A 400 W servo motor drives a robot's elbow by a toothed belt. It needs a mount that lets a fitter tension the belt, and that stays on the motor when it is taken out.

- Motor: 60 mm square face, 50 mm pilot 2.5 mm high, four 4.5 mm holes on a 70 mm circle, screws put in from the motor's side.
- Arm: flat ledge with four M4 threads at ±14 mm along the belt and ±38 mm across it, from the motor's axis. The recess round it is 69 x 91 mm with 18 mm corners.
- Travel: 2 mm each way along the belt.
- Load: 2.7 N m peak from the motor and about 145 N of belt pull, reversing.
- Enclosed, 1,000 a year.

A flat plate does all of this, so it is laser cut from S235 sheet, tapped and zinc plated.

The motor's screws come from behind, so the plate has to hold their threads. At 4.76 mm it gives an M4 nearly seven turns; 3 mm would give little more than four.

Four slots lie over the ledge's threads, 4.5 mm wide and with 4 mm between their end centres, which is the 2 mm of travel each way. They run along the belt, so its pull is also the direction of adjustment, and friction under four M4 heads holds it at about 36 N each. The motor's torque adds 17 N at each screw, 40.5 mm from the axis, which makes about 52 N at the worst two. An M4 tightened to 3 kN holds about 450 N at a friction of 0.15. At 38 mm from the axis the screws pass beside the 60 mm motor.

The outline is 64 x 90 mm with 18 mm corners. That leaves 2.5 mm at each end of the recess, enough for the travel, and 0.5 mm at each side to guide the plate. The bore is 50.3 mm, an easy fit on the pilot.

CAD program (OpenSCAD, mm):

```openscad
// Motor plate 400.

$fn = 96;

THICK = 4.76;
CLEAR = 4.5;  // M4 clearance

// AC servo motor
pilot = 50;
pcd = 70;
m = 4;

SLIDE = 2;  // travel of a motor plate each way

length = 64;
width = 90;
corner = 18;
gauge = THICK;
along = [-14, 14];  // slots along and across
half = 38;

module rectangle_rounded(length, width, radius) {
    offset(r = radius)
        square([length - 2 * radius, width - 2 * radius], center = true);
}

module slot(travel, d) {
    hull()
        for (x = [-travel, travel])
            translate([x, 0]) circle(d = d);
}

// A laser-cut plate with tensioning slots, a pilot bore and tapped holes for the motor.
linear_extrude(height = gauge)
    difference() {
        rectangle_rounded(length, width, corner);

        for (x = along, y = [-half, half])
            translate([x, y]) slot(SLIDE, CLEAR);

        circle(d = pilot + 0.3);

        for (k = [0:3])
            rotate(45 + 90 * k)
                translate([pcd / 2, 0]) circle(d = m);
    }
```
